Two people carry a 33 kg cleaning robot by grips on its sides, and a third grip of the same kind lifts its brush unit.

- Each grip stands on a flat face with two 6.6 mm holes 184 mm apart. M6 screws come through from behind and enter the grip 10 to 13 mm.
- The narrowest face is 40 mm wide, and there the holes lie 10 mm from one edge.
- Normal load on the side grips is 200 N straight away from the face. One grip may briefly take the whole robot, with a jolt 400 N.
- The brush unit's grip stands on an upright face and is pulled upward, along that face and square to the bow, with up to 400 N.
- A gloved hand must fit under it, and no edge may cut into the fingers.
- It lives outdoors in sun and dust.
- 900 are needed a year.

One bow serves all three places. I bend it from 14 × 20 mm bar with 6 mm rounded edges, so the hand closes on a broad, smooth section. The middle of the bar stands 48 mm above the face, which leaves 41 mm for gloved fingers and 170 mm between the legs.

Taken as a simple beam, 400 N in the middle gives 400 × 184 / 4 = 18.4 N m. The rounded section has a modulus of about 510 mm³, so the stress is 36 MPa, low for 6063-T6. On the brush unit the pull bends the bar across its 20 mm width, where the modulus is about 700 mm³, and the same moment gives 26 MPa. Each foot there also takes 200 × 48 = 9.6 N m, which pulls on its screw with about 1.1 kN, little for an M6.

The bends have a 24 mm centreline radius. They are made before the bar is aged to T6, while it still bends easily. Each foot is tapped M6, 15 mm deep, so the fixing is hidden and no flange is needed.

The model, in CadQuery:

```python
"""Handle."""

import cadquery as cq

SIDES = RIGHT, LEFT = (-1, 1)
PITCH = {3: 0.5, 4: 0.7, 5: 0.8, 6: 1, 8: 1.25}  # metric coarse threads
HANDLE_SPAN, HANDLE_H, HANDLE_R, HANDLE_T, HANDLE_W, HANDLE_EDGE, HANDLE_TAP = 184, 48, 24, 14, 20, 6, 15


def holes(points, d, depth):
    """Holes that go up from points on the XY plane."""
    return cq.Workplane("XY").pushPoints(points).circle(d / 2).extrude(depth)


def blind_threads(body, points, m, depth):
    """Tapped holes, with the core drilled three pitches deeper."""
    return body.cut(holes(points, m, depth)).cut(holes(points, m - PITCH[m], depth + 3 * PITCH[m]))


def make_handle():
    half = HANDLE_SPAN / 2
    path = (
        cq.Workplane("XZ")
        .moveTo(-half, 0)
        .lineTo(-half, HANDLE_H - HANDLE_R)
        .tangentArcPoint((-half + HANDLE_R, HANDLE_H), relative=False)
        .lineTo(half - HANDLE_R, HANDLE_H)
        .tangentArcPoint((half, HANDLE_H - HANDLE_R), relative=False)
        .lineTo(half, 0)
    )
    profile = cq.Sketch().rect(HANDLE_T, HANDLE_W).vertices().fillet(HANDLE_EDGE).reset()
    handle = cq.Workplane("XY", origin=(-half, 0, 0)).placeSketch(profile).sweep(path)
    return blind_threads(handle, [(s * half, 0) for s in SIDES], 6, HANDLE_TAP)


result = make_handle()
```
